Closing the rear of a coolant-splashed 176 mm square motor, this bracket carries a bearing and the power connector; 2,000 yearly. From its front joint face and the shaft axis, y up and x to the right as seen from the rear:

It enters a 167 × 3 mm register. Four M8 tie bolts at (−44.5, 79) and quarter turns bear at 59 mm. A 58 mm steel bearing liner lies from 42.5 to 62 mm, under 320 N; it holds a 6205 bearing (25 × 52 × 15 mm) and, behind it, a wave spring 2.5 mm high as fitted. The shaft's 22 mm tail runs on through the rear wall to the encoder. Windings 154 mm across fill the front, with loose leads that must not touch the shaft. The upright connector (M3 screws, 31.75 mm square) sits at 46 mm, 111 mm above the axis. At 68 mm a cover fits: 116 mm bore, 2 mm O-ring, four M4 screws at 45° on 138 mm. Two M3 encoder screws sit at (±43, 0), a 7 mm grommet at (−23.8, 41.2), an M4 earth lug at (0, −56) and a 4 mm earthing pin at (82, −35).

A hollow body with a steel insert and a raised connector seat suits gravity die casting in A356, with a slide for the pedestal. The metal is cast round the liner, whose bore is then finished in the chucking that turns the 167 mm spigot, so bearing and joint share one axis.

The hub runs forward as a 70 mm sleeve to 10 mm from the joint, which keeps loose leads off the shaft. Its funnel narrows from 60 to 54 mm and guides the bearing in during blind assembly. The rear wall is 6 mm thick, with four ribs that end in bosses for the cover screws.

Notches let the tie-bolt heads bear at 59 mm within the outline. The rear spigot has an O-ring groove with a 112.8 mm floor, so a 2 mm cord in a 116 mm bore is squeezed by 20%. A spot face gives the earth lug bare metal.

The part in CadQuery (millimetres):

```python
"""Rear bracket."""

import math
import cadquery as cq

FLANGE = 176
FLANGE_CORNER_D = 230
FLAT_W = 107
CHANNEL_D = 176
LOBE_R = 5
CHANNEL_R = 3
BLEND_R = 1.5
REAR_X = 161
COVER_X = 229
REAR_L = COVER_X - REAR_X
STOCK = 1
DRAFT = 1
CORE_DRAFT = 2
CAST_R = 3
LEAD_IN = 0.5
SLIP = 0.04
SEAT_FIT = 0.01
PITCH = {2.5: 0.45, 3: 0.5, 4: 0.7, 5: 0.8, 8: 1.25}
TAP_DRILL = {2.5: 2.05, 3: 2.5, 4: 3.3, 5: 4.2, 8: 6.8}
CLEAR = {2.5: 2.9, 3: 3.4, 4: 4.5, 5: 5.5, 8: 9}
TIE = 8
TIE_U = -44.5
TIE_V = 79
TIE_SEAT_X, NOTCH_R = 220, 10.5
TIE_SPOTS = [(TIE_U, TIE_V), (-TIE_V, TIE_U), (-TIE_U, -TIE_V), (TIE_V, -TIE_U)]
BOND_PIN = (4, 12)
BOND_SPOT = (82, -35)
PIN_ROOM = 1
RIB_W = 7
REAR_SPIGOT_D = 167
SPIGOT_L = 3
REAR_BEARING = (25, 52, 15)
REAR_BEARING_X = 205.5
LINER_WALL = 3
LINER_GROOVE_W = 4
LINER_GROOVE_DEPTH = 0.8
LINER_RAMP = 2
SPRING_X = REAR_BEARING_X + REAR_BEARING[2]
SPRING_H = 2.5
REAR_LINER_D, REAR_LINER_L = REAR_BEARING[1] + 2 * LINER_WALL, LINER_RAMP + REAR_BEARING[2] + SPRING_H
PEDESTAL_X, PEDESTAL_W, PEDESTAL_TOP, PEDESTAL_R, PEDESTAL_DRAFT = 207, 44, 111, 3, 1.5
PEDESTAL_BORE, PEDESTAL_BORE_DRAFT = 33, 3
REAR_WALL_X, REAR_ROOM_D, REAR_HUB_D, REAR_BORE, REAR_RIB_X = SPRING_X + SPRING_H, 158, 70, 26, 212
SLEEVE_X, FUNNEL_MOUTH, FUNNEL_THROAT = 171, 60, 54  # the hub runs forward as a sleeve round the shaft
COVER_SPIGOT_D, COVER_SPIGOT_BORE, COVER_SPIGOT_L = 116, 104, 7
GROOVE_D = 112.8
GROOVE_W = 2.8
GROOVE_FROM = 2
EARTH_SCREW, EARTH_SPOT, EARTH_THREAD, REAR_BOSS_D, SPOT_FACE_D = 4, (0, -56), 8, 12, 16
SENSOR_ANGLE, SENSOR_R, GROMMET_HOLE = 120, 47.6, 7
COVER_SCREW = 4
COVER_THREAD = 10
COVER_CIRCLE = 138
POWER = dict(holes=31.75)
RECEPTACLE_SCREW = 3
RECEPTACLE_THREAD = 8
TETHER_SCREW = 3
FOOT_CIRCLE = 86


def tan(degrees):
    return math.tan(math.radians(degrees))


def polar(radius, degrees):
    return radius * math.cos(math.radians(degrees)), radius * math.sin(math.radians(degrees))


def level(z):
    return cq.Workplane("XY", origin=(0, 0, z))


def upright(height, z):
    """The plane of a receptacle's seat, so high above the axis."""
    return cq.Plane(origin=(0, height, z), xDir=(1, 0, 0), normal=(0, 1, 0))


def turned(*points):
    """A turned solid from its outline in (diameter, z)."""
    outline = cq.Workplane("XZ").polyline([(d / 2, z) for d, z in points]).close()
    return outline.revolve(360, (0, 0, 0), (0, 1, 0))


def drill_depth(size, thread):
    return thread + 3 * PITCH[size]


def tapped(size, thread):
    """A blind tapped hole, from z = 0 downward."""
    core, depth = TAP_DRILL[size], drill_depth(size, thread)
    return turned((0, 0), (size, 0), (size, -thread), (core, -thread), (core, -depth),
                  (0, -depth - core / 2 / tan(70)))


def drilled(d, depth, point=140):
    """A blind hole with its drill's point, from z = 0 downward."""
    return turned((0, 0), (d, 0), (d, -depth), (0, -depth - d / 2 / tan(point / 2)))


def lobed(channel_d):
    """The body's outline."""
    inner = channel_d / 2 - 2 * LOBE_R
    return (
        cq.Sketch()
        .circle(channel_d / 2)
        .rect(FLANGE - LOBE_R, FLANGE - LOBE_R, mode="i")
        .rect(FLANGE, FLAT_W)
        .rect(FLAT_W, FLANGE)
        .clean()
        .reset()
        .vertices(">X or <X or >Y or <Y")
        .fillet(LOBE_R)
        .reset()
        .vertices(cq.selectors.BoxSelector((-inner, -inner, -1), (inner, inner, 1)))
        .fillet(CHANNEL_R)
        .reset()
    )


REAR_LINER_BORE = REAR_BEARING[1] + 2 * SEAT_FIT
REAR_ROUGH_BORE = REAR_BEARING[1] - 2 * STOCK
LINER_GROOVE = (2 * LINER_GROOVE_W, 3 * LINER_GROOVE_W)
BOND_DEPTH = BOND_PIN[1] / 2 + PIN_ROOM


def liner(outside, seat):
    """The bracket's metal runs into its groove; z = 0 is the floor of the seat"""
    root, (start, end) = outside - 2 * LINER_GROOVE_DEPTH, LINER_GROOVE
    return turned(*seat, (outside, 0), (outside, start), (root, start), (root, end), (outside, end),
                  (outside, seat[0][1]))


def rough_seat(bore, rough_bore, length):
    """A liner's bore as it stands in the die: with stock, but for a run-out at the floor."""
    return [(rough_bore, length), (rough_bore, STOCK), (bore, STOCK), (bore, 0)]


def rear_liner():
    sleeve = liner(REAR_LINER_D, rough_seat(REAR_LINER_BORE, REAR_ROUGH_BORE, REAR_LINER_L))
    return sleeve.rotate((0, 0, 0), (0, 1, 0), 180).translate((0, 0, REAR_FLOOR))


def spigot(d, shoulder, way):
    """A bracket's spigot as (diameter, z), from its end to its shoulder; way is +1 if it points to the rear."""
    end = shoulder + way * SPIGOT_L
    return [(d - 2 * LEAD_IN, end), (d, end - way * LEAD_IN), (d, shoulder)]


SWING = FLANGE_CORNER_D + 6
REAR_FLOOR, REAR_HUB, REAR_RIB = REAR_WALL_X - REAR_X, REAR_WALL_X - REAR_LINER_L - REAR_X, REAR_RIB_X - REAR_X
PEDESTAL = upright(PEDESTAL_TOP, PEDESTAL_X - REAR_X)
REAR_SPIGOT = spigot(REAR_SPIGOT_D, 0, -1)
REAR_SEAT = [(REAR_LINER_BORE, REAR_FLOOR), (REAR_BORE, REAR_FLOOR), (REAR_BORE, REAR_L)]
COVER_SPIGOT = [(COVER_SPIGOT_D - SLIP - 2 * LEAD_IN, REAR_L + COVER_SPIGOT_L),
                (COVER_SPIGOT_D - SLIP, REAR_L + COVER_SPIGOT_L - LEAD_IN),
                (COVER_SPIGOT_D - SLIP, REAR_L)]


def rear_room():
    """Room for coil ends, rings and leads"""
    mouth = -SPIGOT_L - STOCK
    room = turned((0, mouth), (REAR_ROOM_D, mouth),
                  (REAR_ROOM_D - 2 * tan(DRAFT) * (REAR_FLOOR - mouth), REAR_FLOOR), (0, REAR_FLOOR))
    return room.edges(">Z").fillet(2 * CAST_R)


def lead_way(seat, bore, depth):
    """The cored hole under a receptacle"""
    return cq.Workplane(seat).workplane(offset=STOCK).circle(bore / 2).extrude(-depth, taper=PEDESTAL_BORE_DRAFT)


def pedestal(seat, width, depth):
    """The square seat of a receptacle; its rear side is faced with the piece's end."""
    foot = width + 2 * depth * tan(PEDESTAL_DRAFT)
    radius = PEDESTAL_R + depth * tan(PEDESTAL_DRAFT)
    block = (
        cq.Workplane(seat)
        .workplane(offset=-depth)
        .center(0, -STOCK / 2)
        .rect(foot - 2 * radius, foot + STOCK - 2 * radius)
        .offset2D(radius)
        .extrude(depth + STOCK, taper=PEDESTAL_DRAFT)
    )
    return block.cut(level(seat.origin.z + width / 2 + STOCK).rect(SWING, SWING).extrude(width))


def cover_rib():
    """A rib along +x that ends in the boss of a cover screw."""
    root, near, far = REAR_HUB_D / 2 - 2, (COVER_CIRCLE - REAR_BOSS_D) / 2, COVER_CIRCLE / 2 + REAR_BOSS_D
    side, boss_side = RIB_W / 2, (REAR_BOSS_D + 1) / 2
    height = REAR_FLOOR + 1 - REAR_RIB
    outline = (
        level(REAR_FLOOR + 1)
        .moveTo(root, -side)
        .lineTo(near, -side)
        .radiusArc((near + CAST_R, -boss_side), -CAST_R)
        .lineTo(far - CAST_R, -boss_side)
        .radiusArc((far, CAST_R - boss_side), -CAST_R)
        .lineTo(far, boss_side - CAST_R)
        .radiusArc((far - CAST_R, boss_side), -CAST_R)
        .lineTo(near + CAST_R, boss_side)
        .radiusArc((near, side), -CAST_R)
        .lineTo(root, side)
        .close()
        .val()
    )
    crest = outline.offset2D(-height * tan(CORE_DRAFT), "intersection")[0].moved(cq.Location((0, 0, -height)))
    return cq.Workplane(obj=cq.Solid.makeLoft([outline, crest], True))


def blend(body, feature, radius):
    """The body and a feature, with fillets where the feature runs into it."""
    outlines = cq.Compound.makeCompound(body.edges().vals() + feature.edges().vals())

    def is_joint(edge):
        middle = cq.Vertex.makeVertex(*edge.positionAt(0.5).toTuple())
        return middle.distance(outlines) > 0.01

    return body.union(feature).edges().filter(is_joint).fillet(radius)


PEDESTAL_DEPTH = 28
POWER_WAY_L = 38


def rear_casting():
    """Gravity die casting round its liner, parted at the joint with the frame; a slide forms the pedestal."""
    back, hub, slope = REAR_L + STOCK, SLEEVE_X - REAR_X, 2 * tan(CORE_DRAFT)
    casting = (
        level(-STOCK)
        .placeSketch(lobed(CHANNEL_D))
        .extrude(REAR_L + 2 * STOCK, taper=DRAFT)
        .union(level(0).circle(REAR_SPIGOT_D / 2 + STOCK).extrude(-SPIGOT_L - STOCK, taper=CORE_DRAFT))
        .union(pedestal(PEDESTAL, PEDESTAL_W, PEDESTAL_DEPTH))
        .edges(cq.selectors.BoxSelector((-PEDESTAL_W, FLANGE / 2 - 2, STOCK),
                                        (PEDESTAL_W, FLANGE / 2 + 2, back - 0.1)))
        .fillet(BLEND_R)
        .cut(rear_room())
        .cut(lead_way(PEDESTAL, PEDESTAL_BORE, POWER_WAY_L))
    )
    # Bearing hub, whose sleeve keeps the leads off the shaft, and the spigot for the cover
    bearing_hub = (
        turned((0, hub), (REAR_HUB_D, hub), (REAR_HUB_D + slope * (REAR_FLOOR - hub), REAR_FLOOR),
               (REAR_HUB_D + 4 * CAST_R, REAR_FLOOR), (REAR_HUB_D + 4 * CAST_R, REAR_L), (0, REAR_L))
        .edges(cq.selectors.RadiusNthSelector(1))
        .fillet(CAST_R)
        .edges("<Z")
        .fillet(BLEND_R)
    )
    cover_spigot = turned((COVER_SPIGOT_BORE - 3 * STOCK, back), (COVER_SPIGOT_D + 3 * STOCK, back),
                          (COVER_SPIGOT_D + 2 * STOCK, back + COVER_SPIGOT_L),
                          (COVER_SPIGOT_BORE - 2 * STOCK, back + COVER_SPIGOT_L))
    casting = casting.union(bearing_hub).union(cover_spigot)
    # The sleeve's funnel leads the bearing into its liner
    casting = casting.cut(turned((0, hub), (FUNNEL_MOUTH, hub), (FUNNEL_THROAT, REAR_HUB), (REAR_ROUGH_BORE, REAR_HUB),
                                 (REAR_ROUGH_BORE, REAR_FLOOR - STOCK), (0, REAR_FLOOR - STOCK)))
    # Four ribs that end in bosses for the cover screws, and the earth boss
    rib = cover_rib().val()
    ribs = level(0).polarArray(0, 45, 360, 4).eachpoint(lambda loc: rib.moved(loc), True)
    casting = blend(casting, ribs, BLEND_R)
    earth_boss = (
        level(REAR_FLOOR + 1)
        .pushPoints([EARTH_SPOT])
        .circle(REAR_BOSS_D / 2 + LEAD_IN)
        .extrude(REAR_RIB - STOCK - REAR_FLOOR - 1, taper=CORE_DRAFT)
    )
    casting = blend(casting, earth_boss, BLEND_R)
    return casting.cut(rear_liner())


end, groove = REAR_L + COVER_SPIGOT_L, REAR_L + GROOVE_FROM
bracket = rear_casting()
# Spigot for the frame
bracket = bracket.cut(turned((0, -SPIGOT_L), *REAR_SPIGOT, (SWING, 0), (SWING, -2 * SPIGOT_L), (0, -2 * SPIGOT_L)))
# Bearing seat, rear face, and the cover's spigot with its O-ring groove
bracket = bracket.cut(turned((0, REAR_HUB), (REAR_LINER_BORE, REAR_HUB), *REAR_SEAT,
                             (COVER_SPIGOT_BORE, REAR_L), (COVER_SPIGOT_BORE, end), *COVER_SPIGOT,
                             (SWING, REAR_L), (SWING, end + 3), (0, end + 3)))
bracket = bracket.cut(turned((GROOVE_D, groove), (COVER_SPIGOT_D, groove), (COVER_SPIGOT_D, groove + GROOVE_W),
                             (GROOVE_D, groove + GROOVE_W)))
# Notches for the heads of the tie bolts
notch_u, notch_v = TIE_U - NOTCH_R, TIE_V + NOTCH_R
bracket = bracket.cut(
    level(TIE_SEAT_X - REAR_X)
    .pushPoints([(notch_u, notch_v), (-notch_v, notch_u), (-notch_u, -notch_v), (notch_v, -notch_u)])
    .rect(2 * NOTCH_R, 2 * NOTCH_R)
    .offset2D(NOTCH_R)
    .extrude(COVER_X - TIE_SEAT_X)
)
bracket = bracket.cut(level(-STOCK).pushPoints(TIE_SPOTS).circle(CLEAR[TIE] / 2).extrude(REAR_L + 2 * STOCK))
# Holes for cover, encoder, grommet and bonding pin, and the bare seat of the earth lug
cover_hole = tapped(COVER_SCREW, COVER_THREAD).val()
bracket = (
    bracket
    .cut(level(REAR_L).polarArray(COVER_CIRCLE / 2, 45, 360, 4).eachpoint(lambda loc: cover_hole.moved(loc), True))
    .cut(level(REAR_L).pushPoints([(FOOT_CIRCLE / 2, 0), (-FOOT_CIRCLE / 2, 0)])
         .circle(TETHER_SCREW / 2).extrude(-COVER_SPIGOT_L))
    .cut(level(REAR_L).pushPoints([polar(SENSOR_R, SENSOR_ANGLE)]).circle(GROMMET_HOLE / 2).extrude(-COVER_SPIGOT_L))
    .cut(level(REAR_RIB).pushPoints([EARTH_SPOT]).circle(SPOT_FACE_D / 2).extrude(-2 * STOCK))
    .cut(tapped(EARTH_SCREW, EARTH_THREAD).rotate((0, 0, 0), (1, 0, 0), 180).translate((*EARTH_SPOT, REAR_RIB)))
    .cut(drilled(BOND_PIN[0], BOND_DEPTH).rotate((0, 0, 0), (1, 0, 0), 180).translate((*BOND_SPOT, 0)))
)
# Seat of the power receptacle
receptacle_hole = tapped(RECEPTACLE_SCREW, RECEPTACLE_THREAD).val()
bracket = (
    bracket
    .cut(cq.Workplane(PEDESTAL).rect(2 * PEDESTAL_W, 2 * PEDESTAL_W).extrude(2 * STOCK))
    .cut(cq.Workplane(PEDESTAL).rarray(POWER["holes"], POWER["holes"], 2, 2)
         .eachpoint(lambda loc: receptacle_hole.moved(loc), True))
)

result = bracket
```
